A camera has to look down on a work table from a fixed height. Please design the upright that holds it. All heights are from the top of the foot plate on which it stands.

Four angle brackets hold it to the foot, one on each side, with M6 screws on the side's centre line at 34 and 72 mm; the brackets are 90 mm high. The camera's bracket is held by two M6 screws in one line, at 1,007 and 1,062 mm, and the fitter must be able to reset its height on site. Camera and bracket weigh about 0.8 kg. Two 5 mm cables run down one side.

Somebody will lean on it: allow 100 N sideways at 1,037 mm. It should spring back from that, and move no more than 5 mm. Indoor use, 200 a year.

Resetting the height on site asks for a continuous fixing, and a slotted aluminium extrusion has that on all four sides. A stock 45 by 45 mm profile in 6063-T6 with 10 mm slots takes M6 slot nuts for both the foot brackets and the camera's. It is sawn to 1,080 mm, with nothing to drill. The upper camera screw then lies 18 mm below the end.

The section has about 193,000 mm⁴. Above the foot brackets 947 mm stands free, so a 100 N push bends it by 100 × 947³ / (3 × 69,000 × 193,000) = 2.1 mm. The stress there is 100 × 947 × 22.5 / 193,000 = 11 MPa, so it springs back. Give in the brackets and the foot comes on top of that and has to be measured.

The hollow core of 10 mm takes the peg of an end cap.

The part in FreeCAD (millimetres):

```python
"""Post."""

import math
import FreeCAD as App
import Part
from FreeCAD import Vector

POST_SIDE = 45
POST_LONG = 1080
SLOT = [(5, 22.5), (5, 18), (9.5, 18), (9.5, 15.5), (4.5, 9.5)]  # half a 10 mm T-slot


def post_section():
    """The profile's outline, and its voids."""
    half = POST_SIDE / 2
    side = [(half, half - 2), (half - 2, half), *SLOT, *[(-x, y) for x, y in SLOT[::-1]]]
    turn = lambda points, k: [(round((complex(*p) * 1j ** k).real, 3), round((complex(*p) * 1j ** k).imag, 3)) for p in points]
    core = [(round(5.1 * math.cos(k * math.pi / 12), 3), round(5.1 * math.sin(k * math.pi / 12), 3)) for k in range(24)]
    return [p for k in range(4) for p in turn(side, k)], [core] + [turn([(13, 13), (19.5, 13), (19.5, 19.5), (13, 19.5)], k) for k in range(4)]


outline, voids = post_section()
wires = [Part.makePolygon([Vector(x, y, 0) for x, y in points + points[:1]]) for points in [outline] + voids]
section = Part.makeFace(wires, "Part::FaceMakerBullseye")

result = section.extrude(Vector(0, 0, POST_LONG))
Part.show(result)
```
